We need a beam that ties the two side rails of a spraying drone together. One design serves at the front, middle and rear: 9,000 a year.

Datum: the beam's centre, x across, y toward its back, z up. The rails' inner faces stand at x = ±145 and are 70 mm high. M6 bolts come through them at y = 0, z = ±23 and reach up to 15 mm past those faces. The rail ends, and the tray and cover fixed to the beam, lie at y = 13. M4 screws enter from there at x = ±125 and ±45, z = ±23; two more pass through at x = ±46, z = 0. In the rear position these two hold the battery's socket, which is 108 mm wide and 34 mm high about the beam's centre and reaches from y = -51 to y = 9.

Cable bundles cross in 45 x 13 mm ways at x = ±85, and two 11 mm battery cables at x = ±18, all at z = 0; the battery's 3.5 mm data lead crosses at x = 29, z = 7, and the equally thick lead of its socket's thermistor at x = -29, z = 7. In the middle position the tank stands at y = -14 and the battery at y = 16; when the tank is lifted out, fittings on it pass at y = -12.

Opposite arms bend each end with 262 N·m about y. Expect pesticide mist.

All the long features run one way, so I extrude the section in 6063-T6 and saw it to 290 mm. It is a channel 70 mm high and 24 mm deep, which leaves 3 mm to the tank, 1 mm to its passing fittings and 3 mm to the battery.

The end bolts need thread at z = ±23. Two ports with a 5 mm bore run through the section there and are tapped M6, 17 mm deep, so no end plates are needed. The same ports back up the 4 mm web: the M4 screws get 9.5 mm of thread. Between the ports 35 mm stay free, so the battery's socket stands against the web with 0.5 mm above and below it.

From each port out to the beam's upper or lower edge the section is solid, where bending needs it; only the front 5.5 mm of each flange is 3 mm thick. In the middle a 70 x 26 mm window lets the battery cables through. The weakest sections are at the M4 threads, where the section modulus is about 12,500 mm³, so 262 N·m gives 21 MPa, far below yield. The two outer windows match the 45 x 13 mm cable ways. Powder coating keeps the mist off.

CAD program (build123d, mm):

```python
"""Cross beam."""

import math
from collections import namedtuple
from build123d import *

RAIL_X = 157.5
RAIL_W, RAIL_H, RAIL_L = 25, 70, 550
RAIL_IN = RAIL_X - RAIL_W / 2
RAIL_END = RAIL_L / 2
BOLT_Z = 23
BEAM_Y = 262
BEAM_BACK, BEAM_FRONT, BEAM_WEB, BEAM_FLANGE, BEAM_PORT = RAIL_END - BEAM_Y, 11, 4, 3, 11
TRAY_SCREW_X, TAIL_SCREW_X, PLUG_SCREW_X = 125, 45, 46
WAY_L = 45
WAY_H = 13
BEAM_WAY_X = 85
BEAM_WINDOWS = ((-BEAM_WAY_X, WAY_L, WAY_H, WAY_H / 2), (0, 70, 26, 8), (BEAM_WAY_X, WAY_L, WAY_H, WAY_H / 2))  # middle, length, height, corner
PITCH = {3: 0.5, 4: 0.7, 5: 0.8, 6: 1, 8: 1.25, 10: 1.5}
CUT = Mode.SUBTRACT
Bore = namedtuple("Bore", "at way d depth thread thread_depth", defaults=(0, 0))


def sin(degrees):
    return math.sin(math.radians(degrees))


def tan(degrees):
    return math.tan(math.radians(degrees))


def four(x, y):
    return [(x, y), (-x, y), (-x, -y), (x, -y)]


def rect(x0, x1, y0, y1, r=0):
    return [(x0, y0, r), (x1, y0, r), (x1, y1, r), (x0, y1, r)]


def rounded_corner(before, corner, after, r):
    """Start, middle and end of the arc that rounds a corner."""
    a, b = (before - corner).normalized(), (after - corner).normalized()
    half = a.get_angle(b) / 2
    return corner + a * (r / tan(half)), corner + (a + b).normalized() * (r / sin(half) - r), corner + b * (r / tan(half))


def outline(corners, plane=Plane.XY):
    """A face through corners (x, y) or (x, y, radius)."""
    points, edges = [Vector(*c[:2]) for c in corners], []
    arcs = [rounded_corner(points[k - 1], p, points[(k + 1) % len(points)], c[2]) if c[2:] and c[2] else (p,)
            for k, (p, c) in enumerate(zip(points, corners))]
    for arc, following in zip(arcs, arcs[1:] + arcs[:1]):
        if len(arc) == 3:
            edges.append(Edge.make_three_point_arc(*arc))
        if (following[0] - arc[-1]).length > 1e-6:
            edges.append(Edge.make_line(arc[-1], following[0]))
    return plane * Face(Wire(edges))


def inset(corners, by):
    """The same outline, so much further in all round."""
    points, result = [Vector(*c[:2]) for c in corners], []
    turn = math.copysign(1, sum(points[k - 1].cross(p).Z for k, p in enumerate(points)))
    for k, (p, c) in enumerate(zip(points, corners)):
        a, b = (p - points[k - 1]).normalized(), (points[(k + 1) % len(points)] - p).normalized()
        moved = p + Vector(0, 0, turn).cross(a + b) * (by / (1 + a.dot(b)))
        r = c[2] if c[2:] else 0
        result.append((moved.X, moved.Y, r and max(r - by * turn * math.copysign(1, a.cross(b).Z), 0.3)))
    return result


def prism(corners, plane, height, draft=0, mode=Mode.ADD):
    """Extrudes an outline; with draft it narrows as it leaves the plane, with negative draft it widens."""
    if draft:
        return loft([outline(corners, plane), outline(inset(corners, abs(height) * tan(draft)), plane.offset(height))], ruled=True, mode=mode)
    return extrude(outline(corners, plane), abs(height), dir=plane.z_dir * math.copysign(1, height), mode=mode)


def on(at, way=(0, 0, 1), across=None):
    """The place at a point whose z points that way."""
    return Location(Plane(at, x_dir=across, z_dir=way))


def peg(at, way, d, length, draft=0, mode=Mode.ADD):
    """A round boss, pin or hole."""
    plane = Plane(at, z_dir=way)
    add(Solid.make_cone(d / 2, d / 2 - length * tan(draft), length, plane) if draft else Solid.make_cylinder(d / 2, length, plane), mode=mode)


def across(y):
    """The plane at y on which a sketch reads (x, z); its normal points forward."""
    return Plane.XZ.offset(-y)


def along(x):
    """The plane at x on which a sketch reads (y, z)."""
    return Plane.YZ.offset(x)


def tapped(at, way, size, depth, through=False):
    pitch = PITCH[size]
    return Bore(at, way, round(size - pitch + 0.001, 1), depth + (2 if through else 0) * pitch + 3 * pitch, size, depth + (2 * pitch if through else 0))


def drill(bores):
    """Drilled holes with their points; threads at the major diameter."""
    for b in bores:
        r = b.d / 2
        mouth = [(b.thread / 2, -1), (b.thread / 2, b.thread_depth), (r, b.thread_depth)] if b.thread else [(r, -1)]
        tool = Solid.revolve(outline([(0, -1), *mouth, (r, b.depth), (0, b.depth + r / tan(59))], Plane.XZ), 360, Axis.Z)
        add(on(b.at, b.way) * tool, mode=CUT)


def beam_section():
    """A channel with two screw ports, (y, z); the web lies toward +y."""
    h, web, port = RAIL_H / 2, BEAM_BACK - BEAM_WEB, BEAM_PORT / 2
    half = [(web, BOLT_Z - 3.5, 1), (port + 0.5, BOLT_Z - 3.5, 1), (3, BOLT_Z - port, 3), (-port, BOLT_Z - port, 5), (-port, h - BEAM_FLANGE, 1),
            (-BEAM_FRONT, h - BEAM_FLANGE, 0.5), (-BEAM_FRONT, h, 0.5), (BEAM_BACK, h, 1)]
    return half + [(y, -z, r) for y, z, r in reversed(half)]


BEAM_END_BORES = [tapped((end * RAIL_IN, 0, z), (-end, 0, 0), 6, 17) for end in (-1, 1) for z in (-BOLT_Z, BOLT_Z)]
BEAM_WEB_BORES = [Bore((x, BEAM_BACK, z), (0, -1, 0), 3.3, BEAM_BACK, 4, 9.5) for dx in (TRAY_SCREW_X, TAIL_SCREW_X) for x, z in four(dx, BOLT_Z)] + [
    Bore((x, BEAM_BACK, 0), (0, -1, 0), 4.5, BEAM_WEB + 1) for x in (-PLUG_SCREW_X, PLUG_SCREW_X)]

with BuildPart() as beam:
    prism(beam_section(), along(-RAIL_IN), 2 * RAIL_IN)
    for z in (-BOLT_Z, BOLT_Z):
        peg((-RAIL_IN, 0, z), (1, 0, 0), 5, 2 * RAIL_IN, mode=CUT)
    for x, length, high, r in BEAM_WINDOWS:
        prism(rect(x - length / 2, x + length / 2, -high / 2, high / 2, r), across(BEAM_BACK), BEAM_WEB, mode=CUT)
    drill(BEAM_END_BORES + BEAM_WEB_BORES)

result = beam.part
```
